A robot's gripper palm has to be carried past the electronics of its last joint. Design the piece between joint and palm.
- Datum: rear face of the joint's motor flange, z = 0; x is the jaws' direction.
- Flange: 62 mm diameter, 2.5 mm thick, four M3 screws on a 54 mm circle at 30, 150, 210 and 330°. The motor's back, 48 mm across, reaches z = 26.5.
- Circuit board at z = 33.5: 54 mm round with flats 50 mm apart across x. After this piece is fitted it goes in sideways, along y, above the joint's hollow shaft, which ends at z = 40.7, and then down over it.
- Palm: back face at z = 70, two M4 screws at x = ±25, 3 mm dowels at (25, 7) and (-25, -7). Its 36 mm motor hangs down to z = 44.
- The cover leaves 61 mm in x and 56 mm in y.
- Loads: 110 N sideways at z = 176, and 28 N m about z.
- Twelve a year.

The board has to slide in along y, so a closed tube is out. A base ring with two legs leaves that way open. It is milled from one block of 7075-T6, so flange seat and palm face stay true to each other without a joint.

The base is 60.4 × 55.4 mm and 4 mm thick, with a 48.6 mm bore for the motor. Its four corners reach 1.5 mm over the flange's rim and centre on it.

The legs are 4.7 mm thick and 21 mm wide, 51 mm apart, so the board passes with 0.5 mm on each side. Bending across the wide side gives 110 × 172 / 691 = 27 MPa. Twisting puts 28 / 0.0557 = 500 N on each leg, at most 96 MPa at its root, 66 mm below the palm's face.

At the top each leg turns inward into a foot 12 mm high, deep enough for 10.2 mm of M4 thread. The feet stay 38 mm apart, which clears the palm's motor by 1 mm a side.

CAD program (CadQuery, mm):

```python
"""Hand frame. Centres on the last joint's motor flange, and carries the palm on two legs astride its board.
The flange's rear face, the brief's z = 0, lies at z = 29 here"""

import math
import cadquery as cq

PRESS = 0.02  # interference of pressed seats
SLIP = 0.03  # play of the pilot, added to its bore
PITCH = {2: 0.4, 2.5: 0.45, 3: 0.5, 4: 0.7, 5: 0.8}
TAP_DRILL = {2: 1.6, 2.5: 2.05, 3: 2.5, 4: 3.3, 5: 4.2}
CLEAR = {2: 2.4, 2.5: 2.9, 3: 3.4, 4: 4.5, 5: 5.5}
DRILL_POINT = 140
DOWEL_D = 3
DOWEL_L = 8


class Small:
    """The unit of J5 to J7: strain-wave set of size 17, and motor 38 x 10"""
    SPLINE_PCD, SPLINE_ANGLES = 54, (30, 150, 210, 330)
    FLANGE_END, FLANGE_D = 29, 62
    BACK_D = 48


PALM_BACK = 99
FRAME, FRAME_CORNER, FRAME_BASE, FRAME_PILOT = (60.4, 55.4), 16, 4, 1.5  # the hand's frame
LEG_X, LEG_Y, LEG_CORNER, LEG_FOOT, LEG_TAP = 25.5, 10.5, 5.5, (19, 12), 10.2
PALM_BOLT_X = 25
PALM_DOWEL_Y = 7


def polar(radius, angle):
    return radius * math.cos(math.radians(angle)), radius * math.sin(math.radians(angle))


def block(x, y, z):
    return cq.Workplane("XY", origin=(x[0], y[0], z[0])).box(x[1] - x[0], y[1] - y[0], z[1] - z[0], centered=False)


def shaped_holes(body, points, section):
    drill = cq.Workplane("XZ").polyline(section).close().revolve(360, (0, 0, 0), (0, 1, 0))
    for point in points:
        body = body.cut(drill.translate(point))
    return body


def point_of(d):
    return d / 2 / math.tan(math.radians(DRILL_POINT / 2))


def drilled_for(thread, depth):
    return depth + 1.6 * PITCH[thread]


def tapped_holes(body, points, thread, depth):
    core, drilled = TAP_DRILL[thread], drilled_for(thread, depth)
    return shaped_holes(body, points, [(0, 0), (thread / 2, 0), (thread / 2, -depth), (core / 2, -depth), (core / 2, -drilled), (0, -drilled - point_of(core))])


def dowel_holes(body, points, d, depth):
    """Reamed to the depth at which the pin stops."""
    seat, core = (d - PRESS) / 2, (d - 0.2) / 2
    return shaped_holes(body, points, [(0, 0), (seat, 0), (seat, -depth), (core, -depth), (core, -depth - 0.6), (0, -depth - 0.6 - point_of(2 * core))])


FRAME_TOP, FRAME_BORE, FRAME_BORE_END = Small.FLANGE_END + FRAME_BASE, Small.BACK_D + 0.6, 40
PALM_BOLTS = [(side * PALM_BOLT_X, 0, PALM_BACK) for side in (1, -1)]
PALM_DOWELS = [(side * PALM_BOLT_X, side * PALM_DOWEL_Y, PALM_BACK) for side in (1, -1)]
PALM_DOWEL_SEAT = DOWEL_L - 2.5

frame_base = (
    cq.Workplane("XY", origin=(0, 0, Small.FLANGE_END - FRAME_PILOT))
    .rect(*FRAME)
    .extrude(FRAME_BASE + FRAME_PILOT)
    .edges("|Z")
    .fillet(FRAME_CORNER)
)
frame_window = (
    block((-LEG_X, LEG_X), (-LEG_Y, LEG_Y), (FRAME_TOP, PALM_BACK - LEG_FOOT[1]))
    .edges("|Y")
    .fillet(LEG_CORNER)
)
pilot = (
    cq.Workplane("XY", origin=(0, 0, Small.FLANGE_END))
    .circle((Small.FLANGE_D + SLIP) / 2)
    .extrude(-FRAME_PILOT)
)
bore = cq.Workplane("XY").circle(FRAME_BORE / 2).extrude(FRAME_BORE_END)
spline_screws = (
    cq.Workplane("XY", origin=(0, 0, FRAME_TOP))
    .pushPoints([polar(Small.SPLINE_PCD / 2, angle) for angle in Small.SPLINE_ANGLES])
    .circle(CLEAR[3] / 2)
    .extrude(-FRAME_BASE)
)

piece = (
    frame_base
    .union(block((-FRAME[0] / 2, FRAME[0] / 2), (-LEG_Y, LEG_Y), (FRAME_TOP, PALM_BACK)))
    .cut(frame_window)
    .cut(block((-LEG_FOOT[0], LEG_FOOT[0]), (-LEG_Y, LEG_Y), (FRAME_BORE_END, PALM_BACK)))
    .cut(pilot)
    .cut(bore)
    .cut(spline_screws)
)
piece = tapped_holes(piece, PALM_BOLTS, 4, LEG_TAP)
piece = dowel_holes(piece, PALM_DOWELS, DOWEL_D, PALM_DOWEL_SEAT)

result = piece
```
